This cap closes the electronics end of a robot joint in a kitchen, where it is splashed, wiped and knocked; the joint must reach IP54. The housing's flat rim is a ring of 119 mm outside and 110 mm inside diameter. On it lies a foam gasket, 3 mm thick, to be squeezed to 2 mm. Four hexagonal studs, 7 mm across flats, stand on a 99 mm circle at 45° to the housing's side port; their tops are 16.1 mm above the rim and have M4 threads 7.5 mm deep. Leads loop up to 20 mm above the rim. The cap must find its place before it touches the gasket, and comes off for service. Build 6,000 a year.

At 6,000 a year a mould pays, and PC-ABS takes knocks and wiping. The cap is a cup of 120 mm with 2.5 mm walls, 1° of draft and a 6 mm rounded edge. Its inner roof is 20.5 mm above the rim, just over the leads.

The studs, not the gasket, set the height: four bosses sit on them with 2.5 mm floors, which leaves the foam its 2 mm. Each boss reaches 2 mm down over its stud in a tapered pocket, so the cap is centred before the foam is squeezed and doesn't drag it sideways.

The screws sit in wells 4.4 mm deep, below the surface that hands and cloths meet. The wells are about 9 mm wide, enough for a pan head with a sealing ring under it. Seventeen low ribs, 1 mm high, cross the top and leave a plain field in the middle; they stop short of the wells.

The part in build123d (millimetres):

```python
"""Large cap. z = 60 is the housing's rim, and z points to the cap's top; x points to the side port."""

from math import cos, radians, sin, sqrt, tan
from types import SimpleNamespace
from build123d import *

SHOULDER_HEIGHT = 122
UPPER_ARM = 408
FOREARM = 376
ELBOW_STEP = 121.5
FOOT_TURN, LEAN, DROP, TOOL_TURN = 202, 10, 21, -25
MODULE = dict(
    name=("Large", "Small"),
    barrel=(119, 77), port=(118, 76), port_face=(68.5, 44.5), pitch=(140.5, 102.5), blend=(2, 5),
    mouth=(-60, -46.5), rim=(60, 27.5), rim_slant=(0, 17),
    cap=(120, 77), cap_top=(83, 59.5), cap_wall=(2.5, 2), cap_edge=(6, 4), cap_well=(9.5, 6.5),
    cavity=(110, 70), port_bore=(85, 56), port_room=(108, 56), port_back=(54, 40), sleeve=(94, 63),  # the cored rooms
    well=(64, 42), guard=(74, 51), pin_boss=(16, 12), window=(8, 8), spot_face=(10, 6.5),  # the ring wall round the brake
    spigot=(108, 68), spigot_length=(9.5, 9), seam_at=(5.5, 5.5), seam_screws=(12, 8), seam_first=(15, 22.5), key_way=(7.5, 0),
    skirt=(115, 74), web=(111, 70), track=(110.6, 69.6), boss=(62, 37), tube_grip=(8, 6), gap_ring=(2, 1.5),
    screw=(4, 3), seam_screw=(12, 8), gear_screw=(35, 25), output_screw=(16, 10), cap_screw=(8, 8),
    gear_face=(-54, -44), gear_length=(34, 23.5), gear=(110, 70), gear_circle=(102, 64), gear_screws=(12, 8),  # sizes 25 and 14
    spline=(85, 50), spline_length=(10, 6), output_circle=(77, 44), output_screws=(16, 8),
    flex=(61.4, 35), race=(88, 52), roller=(3, 2), ratio=(121, 101),
    cam_circle=(36, 18.5), cam_screws=(6, 4), cam_thread=(3, 2), cam_screw=(12, 8),
    carrier_plate=(4, 2.5), carrier_hub=(70, 46), retainer_circle=(62, 38), retainer_screws=(6, 4),
    front_bearing=((45, 55, 6), (25, 32, 4)), rear_bearing=((40, 50, 6), (20, 27, 4)),  # 6709, 6705; 6708, 6704
    preload_gap=(1.2, 1),  # for the rear bearing's wave washer; the stack strays -0.13 to +0.37
    preload_wave=((0.5, 4), (0.3, 3)), clutch_wave=((0.4, 4), (0.3, 3)),  # the wave washers' sheet and number of waves
    snap_ring=((43.9, 48.6), (24.2, 27.8)), tube_bearing=((25, 32, 4), (12, 18, 4)),  # 6705, 6701
    stator=(85, 55), stator_bore=(60, 36), stack=(18, 10), end_turn=(5, 3.5), lead_sleeve=(6, 4),
    shaft_bore=(29, 14), magnet_seat=(48, 26), star_seat=(37, 18), hub_seat=(35, 17),
    tube=(27, 13), tube_bore=(21, 8), tube_end=(25, 12), tube_thread=(24, 11),
    star=(62, 40), star_root=(51, 27), star_tooth=(10, 5), star_sheet=(1.5, 1.2),
    washer=(49, 26), shim=(47, 25), nut=(48, 26), nut_flats=(38, 19),  # the brake's slip clutch
    pin=(8, 6), pin_neck=(2.5, 2), pin_radius=(32.6, 21.3), pin_bore=(7.5, 4.8), solenoid=(14, 11),
    code_ring=(49, 29), code_bore=(40, 20), reader=((21.5, 31.5), (11.5, 20.5)), reader_holes=(29, 18), plate_ways=((60, 315), (30, 290)),
    stud_circle=(99, 58), studs=(4, 3), stud_first=(45, 60), stud_flats=(7, 5), top_stud=(18, 12),
    disc=(108, 68), board_hole=(19, 12), bundle=(4.6, 3.7), notch=(7, 5), bus_notch=(9, 7.5),
    motor_way=(90, 100), brake_way=(180, 140), speed_way=(250, 215), angle_way=(292, 265),  # where the leads rise
    free=(dict(J1=32, J2=39, J3=80, J4=40, J5=55, J6=50, J7=45), dict(J1=23, J2=28, J3=50, J4=36, J5=50, J6=40)),  # the wires' lengths behind these plugs
    sockets=(dict(J1=(32, 0), J2=(23, 318), J3=(45, 119), J4=(42, 180), J5=(42, 250), J6=(42, 292), J7=(21, 268)),  # radius and angle on the board
             dict(J1=(17, 0), J2=(17.5, 303), J3=(23.5, 100), J4=(22.5, 155), J5=(22.5, 215), J6=(22.5, 262))),
)
SEAL = 4
ENCODER_PLATE = 4
READER = 3
BOARD_STUD = 25
BOARD = 1.6
AIR_GAP = 1
RETAINER = 1.5
SEAL_SEAT = 3.5  # the motor's seal stands proud of the carrier, and so clear of the turning snap ring
EAR = 3.5
PLATE_PILOT = 1.5
CLUTCH_WASHER, CLUTCH_SHIM, CLUTCH_SPRING = 0.8, 0.3, 1.1  # the shim is picked from 0.1 to 0.5 to set the slip; the spring stays 0.7 from flat
PIN_STROKE = 2
HUB_PILOT = 2
HUB_THREAD = 3.2
RELIEF = 1
CODE_RING = 2
GLAND = 3
CAP_PILOT = 2  # the cap's bosses go so far over the studs
GASKET_FITTED = 2
DRAFT = 1
CLEAR = {2: 2.4, 2.5: 2.9, 3: 3.4, 4: 4.5, 5: 5.5, 6: 6.6, 8: 9}


def stacked(size):
    """One module's sizes, with the levels of its stack worked out from the output toward the cap."""
    m = SimpleNamespace(**{key: pair[size] for key, pair in MODULE.items()})
    m.skirt_end = m.port_face - m.pitch
    m.web_face = m.skirt_end + m.spigot_length + 0.5
    m.boss_face = m.gear_face - SEAL - 1 - m.tube_grip
    m.shaft_nose = m.gear_face + m.spline_length
    m.race_face = m.shaft_nose + 1
    m.cam_seat = m.shaft_nose - m.cam_screw + 2 * m.cam_thread
    m.gear_back = m.gear_face + m.gear_length
    m.shoulder = m.gear_back + m.carrier_plate
    m.seal_floor = m.gear_back + SEAL_SEAT
    m.front_at = m.gear_back + SEAL + 1
    m.carrier_end = m.front_at + m.front_bearing[2]
    m.gland_floor = m.mouth + m.gap_ring + GLAND
    m.core_floor = m.shoulder + 2 * m.screw + 6
    m.stack_at = m.carrier_end + RETAINER + 1 + m.end_turn
    m.stack_end = m.stack_at + m.stack
    m.rear_at = m.stack_end + m.end_turn + 1
    m.rear_end = m.rear_at + m.rear_bearing[2]
    m.rear_floor = m.rear_end + m.preload_gap
    m.deck = m.rear_at + 1.5 * m.rear_bearing[2]
    m.clutch_at = m.deck + 0.5
    m.star_at = m.clutch_at + CLUTCH_WASHER
    m.star_top = m.star_at + m.star_sheet
    m.spring_at = m.star_top + CLUTCH_WASHER
    m.shim_at = m.spring_at + CLUTCH_SPRING
    m.nut_face = m.shim_at + CLUTCH_SHIM
    m.nut_at = m.nut_face + HUB_PILOT
    m.shaft_end = m.nut_at + RELIEF + HUB_THREAD
    m.plate_at = m.shaft_end + 1
    m.ledge = m.plate_at - READER - AIR_GAP - CODE_RING
    m.guard_top = m.plate_at + PLATE_PILOT
    m.plate_top = m.plate_at + ENCODER_PLATE
    m.ring_at = m.plate_top + READER + AIR_GAP
    m.tube_top = m.ring_at + CODE_RING
    m.board_at = m.deck + BOARD_STUD
    m.board_top = m.board_at + BOARD
    m.stud_top = m.board_top + m.top_stud
    m.well_floor = m.stud_top + m.cap_wall
    m.sleeve_radius = (m.stator - m.lead_sleeve) / 2 - 0.2
    m.sleeve_top = m.deck + 2
    m.pin_floor = m.deck - m.pin_bore
    m.pin_tip = m.star_top + 0.7
    m.solenoid_nose = m.pin_tip + PIN_STROKE + 1
    m.ear = m.solenoid / 2 + EAR
    return m


LARGE, SMALL = stacked(0), stacked(1)
RIBS, RIB_PITCH, RIB_WIDTH, RIB_HEIGHT, RIB_FIELD = 17, 6.2, 3.4, 1, 53
PLAIN_FIELD = (21, 32, 40, 45, 48)  # half widths of the arch over the five middle rows, toward the port
PLATE_THICK = 10
X, Y, Z = Vector(1, 0, 0), Vector(0, 1, 0), Vector(0, 0, 1)
ON_BASE = (Align.CENTER, Align.CENTER, Align.MIN)


def polar(radius, angle, z=0):
    return Vector(radius * cos(radians(angle)), radius * sin(radians(angle)), z)


def circle_of(diameter, count, z=0, first=0):
    return [polar(diameter / 2, first + 360 * k / count, z) for k in range(count)]


def frame(origin, x, z):
    return Location(Plane(origin, x_dir=x, z_dir=z))


UP_ARM, OUT_ARM, OUT_TOOL = Z.rotate(Axis.Y, -LEAN), X.rotate(Axis.Y, DROP), polar(1, TOOL_TURN)
WAIST = Z * (PLATE_THICK + SHOULDER_HEIGHT)
SHOULDER = WAIST - Y * LARGE.pitch
ELBOW = SHOULDER + UP_ARM * UPPER_ARM
FORE_ROOT = ELBOW + Y * ELBOW_STEP
WRIST_1 = FORE_ROOT + OUT_ARM * FOREARM
WRIST_2 = WRIST_1 - Y * SMALL.pitch
WRIST_3 = WRIST_2 - Z * SMALL.pitch
AXES = [  # centre, way to the cap, way to the port, zero mark of the output
    (WAIST, Z, -Y, polar(1, FOOT_TURN)), (SHOULDER, -Y, UP_ARM, Z), (ELBOW, -Y, -UP_ARM, OUT_ARM),
    (WRIST_1, Y, -OUT_ARM, Z), (WRIST_2, Z, Y, -OUT_TOOL), (WRIST_3, -OUT_TOOL, Z, Z)]
CASES = [frame(centre, port, cap) for centre, cap, port, mark in AXES]
OUTPUTS = [frame(centre, mark, cap) for centre, cap, port, mark in AXES]
LARGE.cases, LARGE.outputs, SMALL.cases, SMALL.outputs = CASES[:3], OUTPUTS[:3], CASES[3:], OUTPUTS[3:]
LARGE.port_at, SMALL.port_at = (frame(X * m.port_face, Z, X) for m in (LARGE, SMALL))


def chamfered(corners):
    """A closed outline; a corner (u, v, c) is broken by a chamfer c."""
    points = []
    for before, corner, after in zip(corners[-1:] + corners[:-1], corners, corners[1:] + corners[:1]):
        here = Vector(corner[:2])
        ends = [here + (Vector(other[:2]) - here).normalized() * corner[2] for other in (before, after)] if corner[2:] else [here]
        points += [(p.X, p.Y) for p in ends]
    return points


def half_section(profile, rounds=()):
    """Half section of a round piece from (diameter, z) corners; rounds: (diameter, z, radius) of corners that are filleted."""
    with BuildSketch(Plane.XZ) as sketch:
        Polygon(*chamfered([(d / 2, *rest) for d, *rest in profile]), align=None)
        for d, z, radius in rounds:
            fillet(sketch.vertices().sort_by_distance((d / 2, z, 0))[0], radius)
    return sketch.sketch


def stud_ring(m, z=0):
    return circle_of(m.stud_circle, m.studs, z, m.stud_first)


def slanted(z, slant):
    return Plane((0, 0, z), x_dir=X.rotate(Axis.Y, -slant), z_dir=Z.rotate(Axis.Y, -slant))


def rim_plane(m, lift=0):
    return slanted(m.rim, m.rim_slant).offset(lift)


def cap_dome(m, inset):
    """The cap's drafted cup as a solid, inset from its skin."""
    low, top = m.rim - 15, m.cap_top - inset
    across = lambda z: m.cap - 2 * inset - 2 * (z - m.rim) * tan(radians(DRAFT))
    with BuildPart() as dome:
        revolve(half_section([(0, low), (across(low), low), (across(top), top), (0, top)], [(across(top), top, m.cap_edge - inset)]), Axis.Z)
    return dome.part


def cap_ribs():
    """Ribs across the link's direction, as (x, from y, to y); they stop at the screws and at the plain field in the middle."""
    ribs, screw, keep = [], stud_ring(LARGE)[0], LARGE.cap_well / 2 + 2.5
    for k in range(RIBS):
        x, row = (k - RIBS // 2) * RIB_PITCH, k - (RIBS - len(PLAIN_FIELD)) // 2
        end, beside = sqrt((RIB_FIELD - RIB_WIDTH / 2) ** 2 - x ** 2) + RIB_WIDTH / 2, abs(abs(x) - screw.X)
        if beside < keep:
            end = min(end, screw.Y - sqrt(keep ** 2 - beside ** 2))
        ribs += [(x, PLAIN_FIELD[row], end), (x, -end, -PLAIN_FIELD[row])] if 0 <= row < len(PLAIN_FIELD) else [(x, -end, end)]
    return ribs


m = LARGE

with BuildPart() as room:
    add(cap_dome(m, m.cap_wall))
    with Locations(*stud_ring(m, m.stud_top - CAP_PILOT)):
        Cone(m.cap_well / 2 + 1.3, m.cap_well / 2 + 1.6, 10, align=ON_BASE, mode=Mode.SUBTRACT)
with BuildPart() as piece:
    add(cap_dome(m, 0))
    split(bisect_by=rim_plane(m, GASKET_FITTED), keep=Keep.TOP)
    if m is SMALL:  # bead round the slanted rim
        with BuildSketch(rim_plane(m, GASKET_FITTED)):
            Ellipse((m.cap / 2 + 2.5) / cos(radians(m.rim_slant)), m.cap / 2 + 2.5)
        with BuildSketch(Pos(0, 0, 2.6) * rim_plane(m, GASKET_FITTED).location):
            Ellipse((m.cap / 2 + 2.45) / cos(radians(m.rim_slant)), m.cap / 2 + 2.45)
        with BuildSketch(Pos(0, 0, 4.6) * rim_plane(m, GASKET_FITTED).location):
            Ellipse((m.cap / 2 - 1) / cos(radians(m.rim_slant)), m.cap / 2 - 1)
        loft(ruled=True)
    else:
        with BuildSketch(Plane.XY.offset(m.cap_top)):
            for x, start, end in cap_ribs():
                with Locations((x, (start + end) / 2)):
                    SlotOverall(end - start, RIB_WIDTH, rotation=90)
        extrude(amount=RIB_HEIGHT, taper=30)
    add(room.part, mode=Mode.SUBTRACT)
    with Locations(*stud_ring(m, m.well_floor)):
        Cone(m.cap_well / 2 - 0.2, m.cap_well / 2 + 0.2, 10, align=ON_BASE, mode=Mode.SUBTRACT)
        Cylinder(CLEAR[m.screw] / 2, 10, mode=Mode.SUBTRACT)
    corner = m.stud_flats / sqrt(3)
    with Locations(*stud_ring(m, m.stud_top - CAP_PILOT)):  # the studs centre the cap before it meets its gasket
        Cone(corner + 0.5, corner + 0.2, CAP_PILOT, align=ON_BASE, mode=Mode.SUBTRACT)

result = piece.part
```
